- Job: the beam that carries a lathe's chuck guard. It lies over the headstock, parallel to the spindle.
- Datum: the beam's upper front edge.
- On top: two hinges, each 50.8 mm wide, fixed 20 mm behind the datum.
- Underneath: two mounting bars and a switch shelf, each fixed 20 and 60 mm behind the datum.
- Front and rear faces: one stop each, with two fixings 23 mm apart, 20 mm below the top.
- Every neighbour must slide to any place along the beam and clamp there. With the bars at their widest, they take up 812 mm.
- Worst load: the front stop pulls 1.9 kN on each fixing, borne over 22 mm of length.
- Oil, coolant and chips; 400 a year.

Neighbours that clamp anywhere call for continuous slots, not rows of holes. A catalogue aluminium profile has them already: 40 x 80 mm on a 40 mm grid puts two slots on top, two below and one in each narrow face, exactly on the fixing lines. It is bought anodised, which suits coolant, and only needs sawing.

The slot mouth is 8.2 mm and the lips are 4.5 mm thick. A 1.9 kN pull loads each lip with 950 N, about 4.5 mm from its root. Over 22 mm of length that gives 58 MPa, low for 6063-T6.

The length is 889 mm, which leaves 77 mm beyond the widest setting. Two 6.8 mm bores, 40 mm apart, run through the section and can hold pegged end caps over the sawn ends.

The part in FreeCAD (millimetres):

```python
"""Rail.

It runs along X from x = 0, with the middle of its section at y = z = 0.
The datum, its upper front edge, is at y = -40, z = 20.
"""

import FreeCAD as App
import Part
from FreeCAD import Vector

RAIL_L = 889
RAIL_W = 80
RAIL_H = 40
RAIL_R = 4
GRID = 40
MOUTH, SLOT_LIP, SLOT_FLOOR, SLOT_W, SLOT_KNEE = 8.2, 4.5, 12.25, 20, 8  # inside of the slots
CORE_D, RAIL_WALL, CORNER_VOID = 6.8, 2.2, 5.6


def long_edges(shape):
    """Edges that run the full length of the rail."""
    return [e for e in shape.Edges if e.Length > RAIL_L - 0.01]


def bar(width, height, y=0, z=0):
    """Box along X, centred on (y, z)."""
    return Part.makeBox(RAIL_L, width, height, Vector(0, y - width / 2, z - height / 2))


def rounded_bar(width, height, radius, y=0, z=0):
    """Bar with its long edges rounded."""
    box = bar(width, height, y, z)
    return box.makeFillet(radius, long_edges(box))


floor = SLOT_W / 2 - (SLOT_FLOOR - SLOT_KNEE)
slot = [(MOUTH / 2, 0), (MOUTH / 2, SLOT_LIP), (SLOT_W / 2, SLOT_LIP), (SLOT_W / 2, SLOT_KNEE), (floor, SLOT_FLOOR)]
neck = (GRID - SLOT_W) / 2 - RAIL_WALL

rail = rounded_bar(RAIL_W, RAIL_H, RAIL_R)

# Slots: position of the mouth and turn about X
mouths = [
    (-GRID / 2, -RAIL_H / 2, 0),
    (GRID / 2, -RAIL_H / 2, 0),
    (RAIL_W / 2, 0, 90),
    (GRID / 2, RAIL_H / 2, 180),
    (-GRID / 2, RAIL_H / 2, 180),
    (-RAIL_W / 2, 0, 270),
]
points = [Vector(0, x, y) for x, y in slot + [(-x, y) for x, y in reversed(slot)]]
profile = Part.Face(Part.makePolygon(points + [points[0]]))
cutter = profile.extrude(Vector(RAIL_L, 0, 0))
slots = []
for y, z, angle in mouths:
    place = App.Placement(Vector(0, y, z), App.Rotation(Vector(1, 0, 0), angle))
    slots.append(cutter.transformed(place.toMatrix()))
rail = rail.cut(slots)

# All slot edges, but not the ends of the outer corner rounds
slot_edges = [
    e
    for e in long_edges(rail)
    if abs(e.CenterOfMass.y) < RAIL_W / 2 - RAIL_R - 0.1 or abs(e.CenterOfMass.z) < RAIL_H / 2 - RAIL_R - 0.1
]
rail = rail.makeFillet(0.6, slot_edges)

# Central void
void = bar(2 * SLOT_FLOOR, 2 * (floor + SLOT_FLOOR - neck))
void = void.makeChamfer(SLOT_FLOOR - neck, long_edges(void))
voids = [void, rounded_bar(2 * neck, RAIL_H - 2 * RAIL_WALL, 1.5)]

# Corner voids and cores
inset = 2 * RAIL_WALL + CORNER_VOID
for side in (-1, 1):
    for level in (-1, 1):
        y = side * (RAIL_W - inset) / 2
        z = level * (RAIL_H - inset) / 2
        voids.append(rounded_bar(CORNER_VOID, CORNER_VOID, 1.5, y, z))
    voids.append(Part.makeCylinder(CORE_D / 2, RAIL_L, Vector(0, side * GRID / 2, 0), Vector(1, 0, 0)))

result = rail.cut(voids).removeSplitter()
Part.show(result)
```
